Design the pin that joins the two halves of a small two-stroke's built-up crankshaft and carries the connecting rod.

Datum is the middle of the rod. The webs are 8 mm thick and stand 11 mm apart, each with an 11.97 mm bore. The crankcase walls are 28 mm apart, and the pin must not touch them. Between the webs runs a needle cage for a 12 mm shaft, 15 mm outside and 10 mm wide, and its needles roll directly on the pin.

Gas force reaches about 3 kN at 12,000 rpm. Lubrication is only the oil in the fuel. The pin moves on a 15 mm radius, so its weight has to be balanced. The webs are pressed on once and never taken off. Yearly need: 60.

Needles rolling on the pin need a hard, round, smooth surface, so it is 100Cr6, turned, hardened to 60 HRC and ground to 12 mm. That is 0.03 mm over the webs' bores, and this press fit alone holds the crank together. A 0.5 mm chamfer at each end starts it into the web.

At 27 mm long it ends flush with the webs' outer faces, 0.5 mm from each case wall. Apart from the chamfers, the webs' whole thickness therefore grips.

A 6 mm bore takes out a quarter of the weight, about 6 g. The pin stays strong enough: taken as a beam held at the webs' middles, it sees 1,500 N × 7 mm / 159 mm³ = 66 MPa.

The model, in build123d:

```python
"""Crank pin."""

from build123d import *

LEAD = 0.5  # lead-in chamfer round each end of the pin; the bore has none
WEB_TO = 13.5
CRANK_PIN_D = 12
CRANK_PIN = [(6, -WEB_TO), (CRANK_PIN_D, -WEB_TO, LEAD), (CRANK_PIN_D, WEB_TO, LEAD), (6, WEB_TO)]  # h5, for needle cage K12 x 15 x 10
ADD = Mode.ADD


def broken(profile):
    """A turned profile as (radius, height), with its chamfers."""
    points, out = [Vector(p[0] / 2, p[1]) for p in profile], []
    for k, p in enumerate(points):
        c = profile[k][2] if len(profile[k]) > 2 else 0
        out += [p + (q - p).normalized() * c for q in (points[k - 1], points[(k + 1) % len(points)])] if c else [p]
    return [(p.X, p.Y) for p in out]


def sketch_of(outline):
    with BuildSketch() as sketch:
        Polygon(*[p[:2] for p in outline], align=None)
        for p in outline:
            if len(p) > 2 and p[2]:
                fillet(sketch.vertices().sort_by_distance((p[0], p[1], 0))[0], p[2])
    return sketch.sketch


def revolved(profile, plane=Plane.XY, mode=ADD):
    """Revolves a turned profile about the plane's normal."""
    revolve(plane * Plane.XZ * sketch_of(broken(profile)), Axis(plane.origin, plane.z_dir), mode=mode)


profile = CRANK_PIN
plane = Plane.XY

with BuildPart() as piece:
    revolved(profile, plane)

result = piece.part
```
